One motor stands up through the top of a picking robot's head and needs a cover that keeps splashes out (IP54). Measure from the motor's axis and up from the head's top face.

- Motor: 60 mm square with corners turned to 78, up to 103. Above it an encoder, 52 across, ends at 119.
- Two cables run down beside it, reaching 44 from the axis, from 80 downward. They end in plugs that reach 49 from the axis, from 29 downward.
- The seat in the head is 135 across and 4.7 deep. A foam ring lies in it, 134 × 122 and 4 thick, to be squeezed by 1.3.
- A flat clamping ring with a 122 mm hole lies on the top face and holds the cover down.
- It comes off for service, by hand once the ring is loose.
- No load but knocks.
- 200 a year.

A light shell with no load, wanted 200 times a year, is a vacuum-formed piece: one simple mould and 3 mm ABS sheet.

The sheet stretches to about the 2 mm drawn. The cap has 452 cm² of skin over an opening of 109 cm², so sheet held at the flange and sucked into a hollow mould would thin to a quarter, too little for knocks. It is clamped 300 mm square instead, blown up into a bubble and drawn over a raised mould: 3 × 900 / (900 − 109 + 452) = 2.2 mm on average.

It has to leave that mould, so it tapers from 118 mm at the foot to 85 mm at the top, about 7.6° a side. The taper follows what is inside. At 103 mm height the inner radius is 43 mm, 4 mm clear of the motor's corners; at 80 mm it is 46 mm, past the cables, and at 29 mm it is 53 mm, past their plugs. The top stands at 123 mm, which leaves 2 mm over the encoder. Its edge is rounded by 6 mm so the sheet thins less there.

The foot turns out into a flange 134 mm across, drawn 2 mm thick. It may come out between 1.5 and 2.5 mm, which squeezes the foam by 0.8 to 1.8 mm; measure it on the first caps. With the foam squeezed to 2.7 mm it fills the 4.7 mm seat, and its top is level with the head. The clamping ring then presses it evenly, and the cap needs no holes.

CAD program (CadQuery, mm):

```python
"""Motor cap. Its zero is the underside of its flange, 2 mm below the head's top face; DECK_Z and CAP_TOP count from a level 6 mm above that face."""

import cadquery as cq

COVER_TOP = -6
DECK_Z = COVER_TOP
CAP_TOP, CAP_TOP_D, CAP_FOOT_D, CAP_EDGE_R = 117, 85, 118, 6
CAP_WALL, CAP_FLANGE_D = 2, 134


def cap_body(inset, flange_r):
    """The cap as a solid, from the underside of its flange; with an inset, the room inside it."""
    height, foot = CAP_TOP - DECK_Z + CAP_WALL, CAP_FOOT_D / 2
    slope = (foot - CAP_TOP_D / 2) / (height - CAP_WALL)
    knee, brim = (CAP_TOP_D / 2 - inset + slope * inset, height - inset), (foot - inset + slope * inset, CAP_WALL - inset)
    return (
        cq.Workplane("XZ")
        .polyline([(0, -CAP_WALL), (flange_r, -CAP_WALL), (flange_r, brim[1]), brim, knee, (0, knee[1])])
        .close()
        .revolve(360, (0, 0, 0), (0, 1, 0))
        .edges(cq.selectors.RadiusNthSelector(1))
        .fillet(CAP_WALL + inset)
        .faces(">Z")
        .edges("%CIRCLE")
        .fillet(CAP_EDGE_R - inset)
    )


cap = cap_body(0, CAP_FLANGE_D / 2).cut(cap_body(CAP_WALL, CAP_FLANGE_D))

result = cap
```
